Front shell of a toy robot's chest box. Datum: box middle, x to the robot's left, y up, z forward from the seam.

The rear shell is 88.4 square; its 2.2 screws at (±16, 34) and (±16, -18) reach z=5.4. The main board ends at z=0. Flush sockets 4.8 high stand on it: 7.9 wide on top at x=±33, left at y=-7, right at y=-7 and 4; 5.9 wide, right, y=15. A jack, 6.4 x 6.5, is right at y=-29; battery blades, body 13 x 6, at (0, -26).

The battery, 51.1 wide, fills y -31.9 to 44.1, z 7.65 to 31.5, and drops in from above. Tongues 7 wide and 1.3 thick, at its back at x=±16, reach y=-34.2. Its lug, 24 wide and 1.6 thick, reaches back over the top edge to the seam; 3.5 mm snap pins go through it into the top at x=±8, z=3.4.

Side panels pin on at y=0 and 32, z=19.5 (4.9 holes, pins 8 long). A 3 mm light pipe sits at (-32.5, 22). Kit slide plates, 16 square, straddle the seam below at x=0 and ±32. Lifting load 8.5 N; 50,000 yearly.

I mould this shell in ABS with 1.4 mm walls and 0.6 degrees of draft. It draws forward and back: one mould half forms the battery bay, the other the room for the board. Three slides form the holes in the edges.

The bay's floor, 1.3 mm thick, lies at z=7.5 and separates the battery from the electronics, with one opening for the blades. At the lower end two windows, 7.4 mm wide, take the tongues, so the battery can't tip out there. The top wall is thickened to 3.2 mm round two 3.6 mm holes, and the lock pins snap behind it.

Screw bosses run from the bay's floor back to the seam, with 1.75 mm pilot holes. Notches open at the seam let the shell close over soldered sockets.

Each side has fourteen pin holes in thick blocks, in two columns, where the panels need only two. The rest are for the child's own additions. The lower edge carries half of each slide plate.

The model, in CadQuery:

```python
"""Box front."""

from math import radians, sqrt, tan
import cadquery as cq

PITCH = 8
HALF = PITCH / 2
BORE, COUNTERBORE, SEAT = 4.9, 6.5, 0.8  # pin hole; SEAT is the counterbore's depth
CORE_HOLE = 2.6  # the small holes between the pin holes
DRAFT = 0.6
SHALLOW = 2.5
SLOPE = tan(radians(DRAFT))
PLATE, PLATE_T, PILLAR, PILLAR_H = 16, 2, 10, 2
SLIDE_PLAY = 0.05
FIT_RIB, FIT_RIB_AT = 0.4, 7.55  # plate and slot are drafted, but meet on narrow ribs that aren't, so that the joint sits without rocking
BUMP, BUMP_PRELOAD, NOTCH_PIN = 0.22, 0.03, 1.2  # how far the pillar presses each bump aside, passing and seated; the square pin that forms a notch
SCREW_PILOT = 1.7
SOCKET_W = 7.9
SWITCH_SOCKET_W = 5.9
SOCKET_H = 4.8
BOX = 88.4
BOX_FRONT = 31.5
BOX_WALL = 1.4
BOX_R = 2.5
BOX_SIDE = 44
BOX_ROWS = [(40, 32), (8, 0), (-24, -32, -40)]
BOX_COLUMNS = (BOX_FRONT - HALF, BOX_FRONT - HALF - PITCH)
BOX_DIAMONDS, DIAMOND_DEEP = [(y - HALF, sum(BOX_COLUMNS) / 2) for rows in BOX_ROWS for y in rows[:-1]], 6  # pockets between those holes
FACE_SLOT_X, FACE_SLOTS, FACE_SLOT = 35.7, (35, 3.5, -28.5), (3, 13)
LAMP_AT, LAMP_D, LAMP_HEAD, PIPE_D, PIPE_GRIP = (-32.5, 22), 4.2, 0.6, 3, 3
BAY_W, BAY_END, BAY_FLOOR, BAY_WALL = 51.4, -32.2, 7.5, 1.3
BOX_SCREWS = [(x, y) for x in (16, -16) for y in (34, -18)]
SPINE_X = 32
BOX_MOUTH = BOX / 2  # sockets end flush with the wall, and their plugs stand out of it
BOX_SOCKETS = [(33, BOX_MOUTH, 0), (-33, BOX_MOUTH, 0), (-BOX_MOUTH, -7, 90), (-BOX_MOUTH, 4, 90), (-BOX_MOUTH, 15, 90), (BOX_MOUTH, -7, -90)]
SWITCH_FEED = 4
JACK_Y = -29
JACK_W = 6.4
JACK_H = 6.5
LOCK_X = 8
LOCK_Z = 3.4
LOCK_HOLE = 3.6
LOCK_WALL = 3.2
BLADE_Y = -26
BLADE_BODY = 13
BATTERY_LID = 1.3
BATTERY_Z = BAY_FLOOR + 0.15
BATTERY_SEAM = BATTERY_Z + BATTERY_LID
TONGUE_X, TONGUE_W = 16, 7


def draft(depth):
    """Draft is only needed where the wall is deep."""
    return DRAFT if abs(depth) > SHALLOW else 0


def block(z, x0, x1, y0, y1, depth, radius=0):
    """A rectangle at height z, extruded up, or down if depth is negative."""
    sketch = cq.Sketch().rect(abs(x1 - x0), abs(y1 - y0))
    if radius:
        sketch = sketch.vertices().fillet(radius)
    return (
        cq.Workplane("XY", origin=((x0 + x1) / 2, (y0 + y1) / 2, z))
        .placeSketch(sketch)
        .extrude(depth, taper=draft(depth))
    )


def discs(z, d, centres, depth):
    """Circles at height z, extruded up, or down if depth is negative."""
    return cq.Workplane("XY", origin=(0, 0, z)).pushPoints(centres).circle(d / 2).extrude(depth, taper=draft(depth))


def socket_hole(depth, bore=BORE):
    """A pin hole that goes down from z = 0, counterbored at its mouth only."""
    r = COUNTERBORE / 2
    return (
        cq.Workplane("XZ")
        .polyline([(0, 0.3), (r, 0.3), (r - 0.04, -SEAT), (bore / 2 + SLOPE * depth, -SEAT), (bore / 2, -depth), (0, -depth)])
        .close()
        .revolve(360, (0, 0, 0), (0, 1, 0))
    )


def slide_plate():
    """The upper half of the slide joint's male part, standing out from y = 0 towards -y and drafted along z."""
    half, top = PLATE / 2, PILLAR_H + PLATE_T
    apex = PILLAR / 2 - BUMP - SLIDE_PLAY + BUMP_PRELOAD
    notch = (
        cq.Workplane("XZ", origin=(0, 0, apex + NOTCH_PIN / sqrt(2)))
        .polygon(4, NOTCH_PIN * sqrt(2))
        .extrude(top)
    )
    pillar = (
        cq.Workplane("XZ", origin=(0, 0.5, 0))
        .moveTo(PILLAR / 2, 0)
        .threePointArc((0, PILLAR / 2), (-PILLAR / 2, 0))
        .close()
        .extrude(PILLAR_H + 0.8)
        .cut(notch)
    )
    ribs = (
        cq.Workplane("XY", origin=(0, -PILLAR_H - PLATE_T / 2, 0))
        .rect(PLATE, FIT_RIB)
        .extrude(half - 0.2)
        .pushPoints([(FIT_RIB_AT, 0), (-FIT_RIB_AT, 0)])
        .rect(FIT_RIB, PLATE_T)
        .extrude(half - 0.2)
    )
    return pillar.union(block(0, -half, half, -top, -PILLAR_H, half)).union(ribs)


def finger_notches():
    """Bevelled grips along the battery's edges."""
    grip = (
        cq.Workplane("XY")
        .polyline([(-16, 0), (-13, -1.9), (13, -1.9), (16, 0), (13, 1.9), (-13, 1.9)])
        .close()
        .extrude(-0.8, taper=55)
    )
    return [
        grip.rotate((0, 0, 0), (0, 0, 1), turn).translate((x, y, BOX_FRONT))
        for x, y, turn in ((BAY_W / 2, 7, 90), (-BAY_W / 2, 7, 90), (0, BAY_END, 0), (0, BOX / 2 - 0.3, 0))
    ]


def socket_notches():
    """Where the sockets pass through the wall."""
    halves = [(SWITCH_SOCKET_W if k == SWITCH_FEED else SOCKET_W) / 2 + 0.15 for k in range(len(BOX_SOCKETS))]
    return [
        block(0, -half, half, -3, 1, SOCKET_H + 0.1).rotate((0, 0, 0), (0, 0, 1), turn).translate((x, y, 0))
        for (x, y, turn), half in zip(BOX_SOCKETS, halves)
    ]


half, inside, deep = BOX / 2, BOX_FRONT - BOX_WALL, BAY_FLOOR - BAY_WALL
bay = BAY_W / 2 + SLOPE * (BOX_FRONT - BAY_FLOOR)

shell = block(0, -half, half, -half, half, BOX_FRONT, BOX_R).faces(">Z").edges().chamfer(0.5)

room = block(0, BOX_WALL - half, half - BOX_WALL, BOX_WALL - half, half - BOX_WALL, inside, BOX_R - BOX_WALL)
room = room.cut(block(BOX_FRONT, -bay - BAY_WALL, bay + BAY_WALL, BAY_END - BAY_WALL - 0.2, BOX, deep - BOX_FRONT, 4))
for s in (1, -1):
    for rows in BOX_ROWS:
        room = room.cut(block(BOX_FRONT, s * (BOX_SIDE - PITCH + SEAT), s * BOX, rows[-1] - HALF - 0.2, rows[0] + HALF + 0.2, -2 * PITCH))
room = room.cut(discs(deep + 0.1, 5.2, BOX_SCREWS, -deep - 0.1))
for x in (LOCK_X, -LOCK_X):  # pads that the lock pins snap behind
    room = room.cut(block(deep + 0.1, x - 3.2, x + 3.2, half - LOCK_WALL, half, -deep))
room = room.cut(discs(inside, 2 * PIPE_D, [LAMP_AT], BOX_WALL - LAMP_HEAD - PIPE_GRIP))
shell = shell.cut(room)

shell = shell.cut(block(BOX_FRONT, -bay, bay, BAY_END - 0.2, BOX, BAY_FLOOR - BOX_FRONT, 3.5))
for grip in finger_notches():
    shell = shell.cut(grip)
shell = shell.cut(discs(0, SCREW_PILOT + 0.05, BOX_SCREWS, deep + 0.4))

pin_hole = socket_hole(PITCH - SEAT + 0.05).val()
for s in (1, -1):
    shell = shell.cut(
        cq.Workplane(cq.Plane((s * BOX_SIDE, 0, 0), (0, s, 0), (s, 0, 0)))
        .pushPoints([(s * y, z) for rows in BOX_ROWS for y in rows for z in BOX_COLUMNS])
        .eachpoint(lambda loc: pin_hole.moved(loc), useLocalCoordinates=True)
    )
    shell = shell.cut(
        cq.Workplane("YZ", origin=(s * half, 0, 0))
        .pushPoints(BOX_DIAMONDS)
        .polygon(4, CORE_HOLE * sqrt(2))
        .extrude(-s * DIAMOND_DEEP, taper=DRAFT)
    )
    x, (w, h) = s * FACE_SLOT_X, FACE_SLOT
    for y in FACE_SLOTS:
        shell = shell.cut(block(BOX_FRONT, x - w / 2 - s * 0.5, x + w / 2 - s * 0.5, y - h / 2, y + h / 2, -BOX_WALL - 0.1))
    shell = shell.cut(
        cq.Workplane("XZ", origin=(x - s * 0.6, half, sum(BOX_COLUMNS) / 2 - 1))
        .rect(w, PITCH + 4)
        .extrude(SHALLOW)
    )
    shell = shell.cut(cq.Workplane("XZ", origin=(s * LOCK_X, half, LOCK_Z)).circle(LOCK_HOLE / 2).extrude(LOCK_WALL))
    x = s * TONGUE_X  # windows for the battery's tongues
    shell = shell.cut(block(deep - 0.1, x - TONGUE_W / 2 - 0.2, x + TONGUE_W / 2 + 0.2, BAY_END - 2.6, BAY_END + 0.6, BATTERY_SEAM - deep + 0.2))

shell = shell.cut(discs(BOX_FRONT, LAMP_D + 0.2, [LAMP_AT], -LAMP_HEAD))
shell = shell.cut(
    cq.Workplane("XY", origin=(*LAMP_AT, BOX_FRONT)).circle((PIPE_D + 0.04) / 2).extrude(-LAMP_HEAD - PIPE_GRIP)
)
shell = shell.cut(block(deep, -BLADE_BODY / 2 - 0.4, BLADE_BODY / 2 + 0.4, BLADE_Y - 3.4, BLADE_Y + 3.4, BAY_WALL))
for notch in socket_notches():
    shell = shell.cut(notch)
shell = shell.cut(block(0, -half - 1, 0.6 + BOX_WALL - half, JACK_Y - JACK_W / 2 - 0.2, JACK_Y + JACK_W / 2 + 0.2, JACK_H + 0.1))

# Three slide plates on the box's lower edge, half of each on either shell.
plate = slide_plate()
for x in (-SPINE_X, 0, SPINE_X):
    shell = shell.union(plate.translate((x, -half, 0)))

result = shell
```
